Inside a toy quadcopter a camera module gives off 0.9 W under a metal shield 11 mm square. The plastic roof lies 0.8 mm above the shield, and that gap varies a little with the mouldings. Heat has to cross it without pressing hard on the module, which hangs on two small screws. Four stops on the roof, each 5 mm long and 0.6 mm high at the middle of a side, leave a square of 10.4 mm with open corners for the part, which is laid in by hand with the roof upside down. 100,000 are used a year.

Air in the gap would insulate, so the part has to touch both faces whatever the mouldings do. Soft filled silicone, 1 mm thick, is squeezed by a fifth in the 0.8 mm gap. That keeps contact and loads the two screws only lightly.

At 10 x 10 mm it nearly fills the square between the stops, with 0.2 mm a side to drop in. Silicone keeps its volume when squeezed: the pad has 100 mm³, the square only 10.4 x 10.4 x 0.8 = 87 mm³, and the rest bulges out at the open corners. With 1.5 W/mK the temperature step across it is 0.9 x 0.0008 / (1.5 x 0.0001) = 4.8 K, which is small; the roof's own cooling matters more. It is die-cut from sheet, with corners rounded by 0.5 mm, and needs no adhesive because it is trapped.

CAD program (build123d, mm):

```python
"""Thermal pad."""

from build123d import *

THERMAL_PAD, THERMAL_PAD_T, PAD_CORNER = 10, 1, 0.5  # squeezed by a fifth between shield and roof
length = THERMAL_PAD
width = THERMAL_PAD
thick = THERMAL_PAD_T

with BuildPart() as foam:
    with BuildSketch():
        RectangleRounded(length, width, PAD_CORNER)
    extrude(amount=thick)

result = foam.part
```
